Design one leg of a folding platform. It leans 15° lengthwise and 4° outward. Distances run down its centreline from the top end.

- Top: butts under a steel flange that is square to the frame, not to the leg (4° off). The flange's bend has a 2 mm inside radius along the leg's outer wide face.
- Hinge plate on that face: fixings at 22.6 (9 mm each side of centre), 64.6 and 105.6 mm.
- Step: skirts 45.4 mm apart hold the narrow faces, with fixings at 246.9 outboard and 234.9 inboard, 3 mm inward of the middle.
- Brace: outboard narrow face, at 333.6.
- Foot: a 45.4 x 22.4 mm socket with a level seat at 437.6; its 3.5 mm screw enters the outboard face at 429.6.

The floor is about 445 mm down and pushes up with 1,100 N. Wet sites. 40,000 a year.

The skirts and the socket fix the outside at 45 x 22 mm, so the choice is the wall. A tube of 6061-T6 with 1.5 mm walls has a section modulus of about 2,080 mm³ the strong way. Below the hinge plate's last fixing, 339 mm of leg takes 1,100 × sin 15° = 285 N across it. That is 97 Nm, or 46 MPa; the outward flare and direct load bring it to about 70 MPa.

The tube is sawn with a 4° mitre at the top, so the end meets the flange flat, and parallel to the floor at the bottom. The flange stops 0.9 mm short of the leg's inner wide face. A 0.8 mm chamfer on the outer top edge clears the flange's bend.

The two lower hinge fixings go right through, so a rivet can clamp both walls. The others pierce one wall, for blind rivets. Powder coat protects the tube, and the rivet holes are drilled 0.1 mm larger to allow for it. The screw's pilot is 2.7 mm.

The part in CadQuery (millimetres):

```python
"""Right leg. Z runs up its centreline, from an origin 1.4 mm above the top end; X points outboard and Y outward."""

import math
import cadquery as cq

DECK_TOP, DECK_W = 485, 450
PIVOT_X, PIVOT_Z, LEAN, FLARE = 428, 415, 15, 4
PLATE_T = 2.5
PLATE_R = 2
NYLON = dict(bore=10.5, d=20, t=2)
EAR_Y = DECK_W / 2 + PLATE_T + NYLON["t"]  # inner face of the leg plate's ear
KNEE_V = -14  # below its ear the leg plate bends out to the flare of the legs
UPPER_V, UPPER_U, LOWER_V = -24, 9, (-66, -107)  # rivets of the leg plate
LEG_W, LEG_T, LEG_R, LEG_U = 45, 22, 3, 62
LEG_WALL, LEG_CHAMFER = 1.5, 0.8  # the tube's wall, and the chamfer that clears the stop flange's bend
STEP_TOP = 221
STEP_RIVET_DROP, STEP_RIVET_IN = 24, 3  # under the tread, and in from the middle of the leg
BRACE_V = -335
FOOT_V = -416
SOLE_T = 5
INSOLE_T = 2
SCREW_PILOT = 2.7
SCREW_DROP = 15
PLAY = 0.2
RIVET_HOLE = 5
LEG_RIVET_D = 5
COAT = 0.1
COATED_HOLE, LEG_RIVET_HOLE = RIVET_HOLE + COAT, LEG_RIVET_D + PLAY + COAT
SIN, COS, TAN = (f(math.radians(LEAN)) for f in (math.sin, math.cos, math.tan))


def v_at(u, z):
    """Where the line u of the leg frame is z above the floor."""
    return (z - PIVOT_Z - u * SIN) / COS


FRAME = cq.Location((PIVOT_X, 0, PIVOT_Z)) * cq.Location((0, 0, 0), (0, 1, 0), -LEAN)
LEG = (
    FRAME
    * cq.Location((LEG_U, -EAR_Y - PLATE_T - PLATE_R, KNEE_V))
    * cq.Location((0, 0, 0), (1, 0, 0), -FLARE)
    * cq.Location((0, PLATE_R + PLATE_T + LEG_T / 2, -KNEE_V))
)

# in the leg's coordinates, as are the next two
LEG_BOTTOM = cq.Plane(LEG.inverse * cq.Location((PIVOT_X + LEG_U / COS + PIVOT_Z * TAN, 0, SOLE_T + INSOLE_T)))
LEG_TOP = cq.Plane(LEG.inverse * FRAME * cq.Location((0, 0, -PLATE_T)))
LEG_EDGE = LEG_TOP.origin.z - (LEG_T / 2 + LEG_TOP.origin.y) * math.tan(math.radians(FLARE))

# the tube
bore = (
    cq.Workplane("XY")
    .rect(LEG_W - 2 * LEG_WALL, LEG_T - 2 * LEG_WALL)
    .extrude(-DECK_TOP)
    .edges("|Z")
    .fillet(LEG_R - LEG_WALL)
)
left_leg = (
    cq.Workplane("XY")
    .rect(LEG_W, LEG_T)
    .extrude(-DECK_TOP)
    .edges("|Z")
    .fillet(LEG_R)
    .cut(bore)
)

# its ends
above = cq.Workplane(LEG_TOP).rect(1000, 1000).extrude(100)
corner = (
    cq.Workplane(cq.Plane((0, -LEG_T / 2, LEG_EDGE - LEG_CHAMFER), (1, 0, 0), (0, -1, 1)))
    .rect(2 * LEG_W, 2 * LEG_T)
    .extrude(LEG_T)
)
below = cq.Workplane(LEG_BOTTOM).rect(1000, 1000).extrude(-200)
left_leg = left_leg.cut(above).cut(corner).cut(below)

# rivets of the leg plate: the upper ones through the outer wall, the lower ones through both
upper_holes = (
    cq.Workplane("XZ")
    .pushPoints([(-UPPER_U, UPPER_V), (UPPER_U, UPPER_V)])
    .circle(COATED_HOLE / 2)
    .extrude(LEG_T)
)
through_holes = (
    cq.Workplane("XZ")
    .pushPoints([(0, v) for v in LOWER_V])
    .circle(LEG_RIVET_HOLE / 2)
    .extrude(LEG_T, both=True)
)
left_leg = left_leg.cut(upper_holes).cut(through_holes)

# rivets of the step, one in each narrow side
for s in (1, -1):
    step_v = v_at(LEG_U + s * LEG_W / 2, STEP_TOP - STEP_RIVET_DROP)
    step_hole = (
        cq.Workplane("YZ")
        .center(STEP_RIVET_IN, step_v)
        .circle(COATED_HOLE / 2)
        .extrude(s * LEG_W)
    )
    left_leg = left_leg.cut(step_hole)

# rivet of the brace and screw of the foot
brace_hole = cq.Workplane("YZ").center(0, BRACE_V).circle(COATED_HOLE / 2).extrude(LEG_W)
screw_hole = cq.Workplane("YZ").center(0, FOOT_V - SCREW_DROP).circle(SCREW_PILOT / 2).extrude(LEG_W)
left_leg = left_leg.cut(brace_hole).cut(screw_hole)

result = left_leg.mirror("XZ")
```
